The battery case of a searchlight hangs by its lid under a helicopter; this piece closes its front and left sides, and a second piece will close the other two. Lid and floor have 28 mm flanges that lap over the outside. Between these flanges, angles of 28 × 28 × 2 mm are glued over all four upright corners, and close the seams where the two pieces meet edge to edge. Inside the flanges the case measures 296 mm fore and aft by 396 mm across, with 446 mm from lid to floor. M4 screws come through the flanges 208 mm above and below the case's centre: 80 mm either side of the middle in front, 90 mm on the left. Two lamp arms bolt to the front with M6 screws, 132 mm either side, 27 and 172 mm above centre. They hold 9 kg, centred up to 260 mm ahead, and the floor holds a 10 kg battery; hard landings bring 3 g. The wall also takes a rocker switch (12.9 × 19.2 mm cut-out), a handle on M5 screws 96 mm apart, and two cables in 14 mm grommets. We build 30 a year in all, for use in rain.

I make both sides from one 2 mm sheet of 5052-H32 with a single bend. That leaves no open seam at the front left corner, and a laser and a press brake make it without any tooling of its own.

The wall stands 0.1 mm inside the flanges and is 441.6 mm high, so it clears the bends of lid and floor.

At 3 g the lamp tips the arms with 3 × 9 × 9.81 × 0.26 = 69 N m. Over the 145 mm between the screws that is 475 N for the two upper screws together. I put these 6.6 mm holes straight into the sheet.

Nobody can reach inside once the case is shut, so the flange screws need fixed threads. Eight 5.4 mm holes, reamed to size, take M4 clinch nuts. The switch sits on the left side, away from the lamp, and the handle and both cable holes are in front.

CAD program (build123d, mm):

```python
"""Case front wall."""

import math
from build123d import *

def sin(degrees):
    return math.sin(math.radians(degrees))


def tan(degrees):
    return math.tan(math.radians(degrees))


SIDES = (-1, 1)
AHEAD = (-1, 0, 0)
CLEARANCE = {3: 3.4, 4: 4.5, 5: 5.5, 6: 6.6, 8: 9, 10: 11}
CLINCH_HOLE = 5.4  # of an M4 clinch nut
POD_Z = 323
POD_SIZE = (300, 400, 450)
POD_T = 2
POD_WALL = 2
POD_SCREWS = [((s * 90, t * POD_SIZE[1] / 2), (0, t, 0)) for s in SIDES for t in SIDES] + [((s * POD_SIZE[0] / 2, t * 80), (s, 0, 0)) for s in SIDES for t in SIDES]
POD_SCREW_Z = 17
SWITCH_AT = (-78, 142)
HANDLE_AT = (-70, -25)
POD_LEADS = ((60, 130), (95, 130))
ARM_BOLTS = ((132, 350), (132, 495))


def outline(corners):
    """A flat face through (x, y) corners; a third number at a corner is its radius."""
    points, parts = [Vector(c[0], c[1]) for c in corners], []
    for k, (here, corner) in enumerate(zip(points, corners)):
        if len(corner) < 3:
            parts.append(here)
            continue
        a, b = (points[k - 1] - here).normalized(), (points[(k + 1) % len(points)] - here).normalized()
        half = a.get_angle(b) / 2
        parts.append(Edge.make_three_point_arc(here + a * corner[2] / tan(half), here + (a + b).normalized() * corner[2] * (1 / sin(half) - 1), here + b * corner[2] / tan(half)))
    face = closed(*parts)
    return face if face.normal_at().Z > 0 else -face


def closed(*parts):
    """A face bounded by curves and corner points, joined by straight lines."""
    ends = [(p @ 0, p @ 1) if isinstance(p, Edge) else (Vector(p), Vector(p)) for p in parts]
    gaps = [(a[1], b[0]) for a, b in zip(ends, ends[1:] + ends[:1])]
    edges = []
    for part, (a, b) in zip(parts, gaps):
        edges += [part] * isinstance(part, Edge) + ([Edge.make_line(a, b)] if (a - b).length > 1e-5 else [])
    return Face(Wire(edges))


def folded(path, thickness, radius):
    """The section of a bent sheet. The path is its one face, with the metal to the left; radius is the inside radius, unless a corner has its own."""
    points, face, back = [Vector(*p[:2]) for p in path], [], []
    for k, here in enumerate(points):
        ways = [(q - p).normalized() for p, q in zip(points[max(k - 1, 0):k + 1], points[max(k, 1):k + 2])]
        normals = [Vector(-w.Y, w.X) for w in ways]
        across = (normals[0] + normals[-1]) * (thickness / (1 + normals[0].dot(normals[-1])))
        turn, inside = ways[0].cross(ways[-1]).Z, (*path[k], radius)[2]
        face.append((here.X, here.Y, inside + thickness * (turn > 0))[:3 if abs(turn) > 1e-6 else 2])
        back.append(((here + across).X, (here + across).Y, inside + thickness * (turn < 0))[:3 if abs(turn) > 1e-6 else 2])
    return outline(face + back[::-1])


def slab(x0, x1, y0, y1, z0, z1):
    return Solid.make_box(abs(x1 - x0), abs(y1 - y0), abs(z1 - z0), Plane((min(x0, x1), min(y0, y1), min(z0, z1))))


def rod(a, b, d):
    a, b = Vector(a), Vector(b)
    return Solid.make_cylinder(d / 2, (b - a).length, Plane(a, z_dir=b - a))


def drill(spots, way, d, depth):
    """Holes from the spots into the face that looks the given way."""
    add([rod(p, Vector(p) - Vector(way) * depth, d) for p in spots], mode=Mode.SUBTRACT)


POD_TOP = POD_SIZE[2] / 2
WALL_X, WALL_Y = POD_SIZE[0] / 2 - POD_T - 0.1, POD_SIZE[1] / 2 - POD_T - 0.1
front = True

with BuildPart() as part:
    extrude(folded([(-WALL_X, WALL_Y - 2), (-WALL_X, -WALL_Y), (WALL_X - 2, -WALL_Y)], POD_WALL, 2), POD_TOP - 2 * POD_T - 0.2, both=True)
    for at, way in POD_SCREWS:
        drill([(*at, s * (POD_TOP - POD_SCREW_Z)) for s in SIDES], way, CLINCH_HOLE, 5)
    if front:
        drill([(-WALL_X, s * y, z - POD_Z) for y, z in ARM_BOLTS for s in SIDES], AHEAD, CLEARANCE[6], POD_WALL)
        drill([(-WALL_X, HANDLE_AT[0], HANDLE_AT[1] + s * 48) for s in SIDES], AHEAD, CLEARANCE[5], POD_WALL)
        drill([(-WALL_X, *at) for at in POD_LEADS], AHEAD, 14, POD_WALL)
        add(Pos(SWITCH_AT[0], -WALL_Y, SWITCH_AT[1]) * slab(-6.45, 6.45, -1, 3, -9.6, 9.6), mode=Mode.SUBTRACT)

result = part.part
```
